The rope of a patient support turns back round a sprung pulley, which evens out the pull. Design the pulley wheel. Datum: its axis and the middle plane of its fork.

- Rope: braided HMPE, 4 mm. It wraps 180 degrees, and its two runs are 132 mm apart between centres.
- Bearing: 6001 (12 x 28 x 8 mm), centred on the middle plane.
- Fork: 20 mm between its cheeks.
- A fixed guard round the wheel has an inner radius of 70 mm. A slack rope must not get between wheel and guard.
- Load: 370 N in each run, so 740 N on the axle; 2 kN in a fall.
- The rope moves back and forth all day and must not be chafed.
- Needed: 24 a year.

The runs' spacing sets the rope's centre at 66 mm radius. The rim stands 3 mm above that, at 138 mm diameter. The rope then lies 1 mm below the rim and the guard 1 mm outside it, a gap that a 4 mm rope can't enter.

The groove's root has a radius of 2.2 mm, slightly more than the rope's own, so it supports the rope without pinching. Its walls open at 25 degrees a side.

I turn the wheel from an aluminium billet and hard anodise it, as bare aluminium would wear under the moving rope. The bearing's seat is masked: a coat 0.04 mm thick, half of which grows outward, would narrow the 27.98 mm bore by 0.04 mm and raise the bearing's interference from 0.02 to 0.06 mm, enough to make it bind. At 24 a year a casting wouldn't repay its pattern.

The body is 16 mm wide, 2 mm clear of each cheek. The bearing is pressed in from one side against a shoulder that brings it to the middle plane, so the rope's pull doesn't tip the wheel.

The part in CadQuery (millimetres):

```python
"""Spring sheave."""

import math
import cadquery as cq

LEAD_IN = 0.5
ROPE_D = 4
SPRING_SHEAVE_R = 66
SHEAVE_W = 16
SHEAVE_RIM = 3
GROOVE_R = 2.2
B6001 = (12, 28, 8)
PRESS = 0.02

r = SPRING_SHEAVE_R

half, top, flare = SHEAVE_W / 2, r + SHEAVE_RIM, math.radians(25)
apex = r - ROPE_D / 2 + GROOVE_R - GROOVE_R / math.sin(flare)
mouth = (top - apex) * math.tan(flare)

# The groove's round bottom, tangent to its flanks
bottom = r - ROPE_D / 2
groove_x = bottom + GROOVE_R * (1 - math.sin(flare))
groove_z = GROOVE_R * math.cos(flare)

# A bearing's seat, open toward +Z, with its shoulder below
seat_r, deep = (B6001[1] - PRESS) / 2, B6001[2] / 2

result = (
    cq.Workplane("XZ")
    .moveTo(seat_r + LEAD_IN, half)
    .lineTo(seat_r, half - LEAD_IN)
    .lineTo(seat_r, -deep)
    .lineTo(seat_r - 2, -deep)
    .lineTo(seat_r - 2, -half)
    .lineTo(top - 1, -half)
    .lineTo(top, 1 - half)
    .lineTo(top, -mouth)
    .lineTo(groove_x, -groove_z)
    .threePointArc((bottom, 0), (groove_x, groove_z))
    .lineTo(top, mouth)
    .lineTo(top, half - 1)
    .lineTo(top - 1, half)
    .close()
    .revolve(360, (0, 0, 0), (0, 1, 0))
)
```
